- Closes the right half of a laser head's case. Taking it off must release a switch that cuts the laser.
- Datum: x right from the centre plane, y forward from the case's rear face, z up from the stage.
- Switch plunger at y 14.8, z 82: it changes over when pressed in to x 50.7 and bottoms at x 48.7.
- Base: a groove, z 13.7 to 15.1, runs in to x 40 as far as y 293.5. From there on the cover also closes the underside.
- Two rails join the covers at x 0, their lips outside at z 125.8 and 13.9. Each has a 2.4 mm web and 1.2 mm staking lugs at x 3.3: y 10.5 and 314.7 above, 302 and 314.7 below.
- End panels: inner faces at y 2 and 323.2, M3 screws at x 43.5, z 117.5. Their rims leave x 51.2 and z 13.4 to 126.3. At z 82 the rear panel holds the cover's rear edge at the switch, between a rib that ends at x 49.6 and a guide that starts at x 50.8.
- Base front face, y 322.2: M3 thread at x 43.5, z 22.2, also the earth.
- Wiped damp; 2,000 a year.

The switch sets the main dimension. With the cover's inner face at x 49.7, the plunger stands 1 mm past changeover and 1 mm short of its stop.

The cover is 1 mm 5052-H32 sheet, laser cut, bent and painted. That thickness enters the base groove with 0.2 mm on either side. The edge stops at x 40.5, 0.5 mm short of the groove's end, and at x 1.7 it stops 0.5 mm short of the rail webs. Four 1.2 mm holes take the rails' lugs.

Three tabs, 9.6 mm wide, are bent in at the ends. A 1 mm sheet holds only two turns of an M3 thread, so the 4.2 mm holes in the upper tabs take clinch nuts. In the lower front tab the same hole gives the M3 screw 0.6 mm of play all round, and the tab stays unpainted to earth the cover. The holes end 3.1 mm from the start of the bend, so bending does not distort them.

CAD program (build123d, mm):

```python
"""Right cover."""

from build123d import *

CASE_L = 325.2
CASE_W = 106.4
CASE_LOW = 11.4
CASE_TOP = 128.3
CASE_Z = (CASE_TOP + CASE_LOW) / 2
WALL = 2
COVER_INSET, COVER_T, COVER_R = 2.5, 1, 2.5
COVER_X, COVER_LOW, COVER_TOP = CASE_W / 2 - COVER_INSET, CASE_LOW + COVER_INSET, CASE_TOP - COVER_INSET
TAB_W, TAB_R = 9.6, 1
COVER_Y = WALL + COVER_T + TAB_R
SCREW_X, SCREW_Z = 43.5, 117.5
FRONT_LUG_Z = 2 * CASE_Z - SCREW_Z
CLINCH_HOLE = 4.2
RAIL_WEB = 2.4
EDGE_PLAY = 0.5
RAIL_Y = WALL + EDGE_PLAY
STAKE_X = 3.3
STAKE_END = 8
STAKE_D = 1.2
TOP_RAIL_L = CASE_L - 2 * RAIL_Y
BASE_END = 293.5
GROOVE_X = 40
BOTTOM_RAIL_L = CASE_L - RAIL_Y - BASE_END - EDGE_PLAY
CUT = Mode.SUBTRACT


def span(x0, y0, x1, y1, r=0, mode=Mode.ADD):
    """A rectangle between two corners."""
    with Locations(((x0 + x1) / 2, (y0 + y1) / 2)):
        if r:
            RectangleRounded(abs(x1 - x0), abs(y1 - y0), r, mode=mode)
        else:
            Rectangle(abs(x1 - x0), abs(y1 - y0), mode=mode)


def cover_shell():
    with BuildPart() as tab:
        with BuildSketch():
            span(0, WALL, COVER_X, 20, TAB_R + COVER_T)
            span(0, WALL + COVER_T, COVER_X - COVER_T, 20, TAB_R, CUT)
            span(SCREW_X - TAB_W / 2, 0, COVER_X, COVER_Y, mode=Mode.INTERSECT)
        extrude(amount=TAB_W / 2, both=True)
        with Locations(Location((SCREW_X, 0, 0), (90, 0, 0))):
            Hole(CLINCH_HOLE / 2)
    with BuildPart() as cover:
        with BuildSketch(Plane.XZ.offset(-COVER_Y)):
            span(-COVER_X, COVER_LOW, COVER_X, COVER_TOP, COVER_R + COVER_T)
            offset(amount=-COVER_T, mode=CUT)
            span(-CASE_W, 0, RAIL_WEB / 2 + EDGE_PLAY, CASE_TOP, mode=CUT)
        extrude(amount=2 * COVER_Y - CASE_L)
        with BuildSketch():
            span(0, 0, GROOVE_X + EDGE_PLAY, BASE_END + EDGE_PLAY)
        extrude(amount=CASE_Z, mode=CUT)
        with Locations((0, 0, SCREW_Z)):
            add(tab.part)
        with Locations((0, CASE_L, SCREW_Z), (0, CASE_L, FRONT_LUG_Z)):
            add(tab.part.mirror(Plane.XZ))
    return cover.part


with BuildPart() as cover:
    add(cover_shell())
    for z, length in ((COVER_TOP, TOP_RAIL_L), (COVER_LOW, BOTTOM_RAIL_L)):
        with Locations(*[(STAKE_X, CASE_L - RAIL_Y - along, z) for along in (STAKE_END, length - STAKE_END)]):
            Hole(STAKE_D / 2, 2 * COVER_T)

result = cover.part
```
